Design the shelf on which culture flasks and dishes stand in a CO2 incubator. It carries 11.3 kg, spread out, and air must pass through it, since all shelves have to stay within 0.5 °C of 37 °C.

It slides on two guides. From the chamber's centreline, their ledges begin at 220 mm and their uprights at 229.8 mm. Lips 13 mm above the ledges reach in to 224.5 mm, and must keep the shelf from tipping when it is partly drawn. The guides run from 24 to 464 mm behind the chamber's front edge. The chamber is 525 mm deep, and door stiffeners take up the first 6 mm.

Vessels are slid on from the front. The user draws the shelf out by its front edge, bare-handed, and puts it in the autoclave. It stays in place through dry nights at 130 °C. 3,200 a year are needed.

Eleven kilograms on a thin removable sheet call for stiff edges. The shelf is 1.2 mm 304, punched, folded and polished, 457 mm wide and 476 mm deep.

- **Side rims:** they stand up 12 mm, under guide lips at 13 mm, so the rear of a partly drawn shelf can rise by only 1 mm. The width leaves 1.3 mm on each side.
- **Rear rim:** it stands up too, and stops vessels from being pushed off.
- **Front rim:** it turns down 12 mm. Flasks slide on without a step, and fingers get an edge to pull.
- **Strength:** with its own 2 kg, the shelf puts 131 x 457/8 = 7,500 N mm across its width. If the front and rear rims took it all, they would see 130 MPa, below the yield of 304 at about 205 MPa. Sag in the middle has to be tested.
- **Holes:** 306 of 8 mm at 25 mm pitch let air through. One round punch makes them all, which suits a turret press.

The folded corners stay open, so they need no weld and drain after the autoclave.

CAD program (FreeCAD, mm):

```python
"""Shelf, with its front at -y.

The origin is in the middle of its width and depth, on the sheet's underside, which rests on the ledges.
In place, the shelf's front is 22 mm behind the chamber's front edge, and the origin 260 mm.
"""

import FreeCAD as App
import Part
from FreeCAD import Vector
from math import sqrt

THIN = 1.2
SHELF_W = 457
SHELF_D = 476
SHELF_RIM = 12
SHELF_HOLE = 8
SHELF_GRID = (25, 25, 17, 18)


def flange(length, position, axis, angle):
    """A rim with its bend, drawn along x, rising towards +z and facing +y, then turned and put at the sheet's edge."""
    r = 2 * THIN
    x = -length / 2

    def arc(radius, start, end):
        middle = Vector(x, radius / sqrt(2), r - radius / sqrt(2))
        return Part.Arc(start, middle, end).toShape()

    outer = [Vector(x, 0, 0), Vector(x, r, r), Vector(x, r, SHELF_RIM)]
    inner = [Vector(x, THIN, SHELF_RIM), Vector(x, THIN, r), Vector(x, 0, THIN)]
    profile = Part.Wire([
        arc(r, outer[0], outer[1]),
        Part.makeLine(outer[1], outer[2]),
        Part.makeLine(outer[2], inner[0]),
        Part.makeLine(inner[0], inner[1]),
        arc(THIN, inner[1], inner[2]),
        Part.makeLine(inner[2], outer[0]),
    ])
    rim = Part.Face(profile).extrude(Vector(length, 0, 0))
    return rim.transformed(App.Placement(position, App.Rotation(axis, angle)).toMatrix())


a, y = SHELF_W / 2 - 2 * THIN, -SHELF_D / 2
b = -y - 2 * THIN

sheet = Part.makeBox(2 * a, 2 * b, THIN, Vector(-a, -b, 0))
shelf = sheet.multiFuse([
    flange(2 * b, Vector(-a, 0, 0), Vector(0, 0, 1), 90),
    flange(2 * b, Vector(a, 0, 0), Vector(0, 0, 1), -90),
    flange(2 * a, Vector(0, b, 0), Vector(0, 0, 1), 0),
    flange(2 * (a - 3), Vector(0, -b, THIN), Vector(1, 0, 0), 180),
]).removeSplitter()

cutters = []
for s in (-1, 1):
    corner = Part.makePolygon([
        Vector(s * (a - 3), y + 2, -5),
        Vector(s * (a - 3), y + 2, -SHELF_RIM),
        Vector(s * (a - 10), y + 2, -SHELF_RIM),
        Vector(s * (a - 3), y + 2, -5),
    ])
    cutters.append(Part.Face(corner).extrude(Vector(0, -3, 0)))

dx, dy, nx, ny = SHELF_GRID
for i in range(nx):
    for j in range(ny):
        position = Vector((i - (nx - 1) / 2) * dx, (j - (ny - 1) / 2) * dy, -3)
        cutters.append(Part.makeCylinder(SHELF_HOLE / 2, 6, position))

result = shelf.cut(cutters)
Part.show(result)
```
